- Holds a motor rotor on its hollow shaft, and through the rotor's hub clamps a bearing's inner ring.
- Datum: the hub's rear face.
- Shaft: M14 × 0.5 male thread, 2 mm long from the datum, with a 0.3 mm chamfer at its end.
- Cover: fixed, with a 21.6 mm opening round this part; its outer face is 2.5 mm behind the datum. Nothing may stand past that face.
- Wires run through the shaft's 10 mm bore.
- Tightened from the rear only. A rib on the hub, 24.2 mm inside, stands 0.8 mm high all round it.
- Turns at 1,500 rpm in both directions; torque reversals up to 3 N m pass through the hub beside it.
- Indoor air, open to the outside.
- 1,000 needed a year.

The rib leaves a spanner only 1.2 mm of a 2 mm nut's side, and a hexagon's flats would widen the gap to the cover, so a hexagon is out. The nut is a plain round disc, 21 mm across and 2 mm thick, driven by a pin socket in four 1.6 mm holes. It ends 0.5 mm inside the cover and clears the opening by 0.3 mm, which also keeps out coarser grit, though fine dust can pass.

The holes lie on a 17.5 mm circle, midway between thread and rim, with 0.95 mm of metal on either side.

Two millimetres of a 0.5 mm pitch give four turns, slightly fewer at the shaft's chamfer; a coarser thread would give too few. Reversing torque could work it loose, so it is set with threadlocker.

It is turned and tapped from 303 stainless bar, faced and drilled. This grade cuts cleanly, and it needs no plating in the open air, which would tighten so fine a thread.

CAD program (CadQuery, mm):

```python
"""Rotor nut."""

import cadquery as cq

EDGE = 0.2
NUT_THREAD = 14
NUT_D, NUT_T, NUT_HOLES, NUT_HOLE_D, NUT_PCD = 21, 2, 4, 1.6, 17.5

result = (
    cq.Workplane("XY")
    .circle(NUT_D / 2)
    .extrude(-NUT_T)
    .edges("%CIRCLE")
    .chamfer(EDGE)
    .cut(cq.Workplane("XY").circle(NUT_THREAD / 2).extrude(-NUT_T))
    .cut(
        cq.Workplane("XY")
        .polarArray(NUT_PCD / 2, 0, 360, NUT_HOLES)  # for a pin socket
        .circle(NUT_HOLE_D / 2)
        .extrude(-NUT_T)
    )
)
```
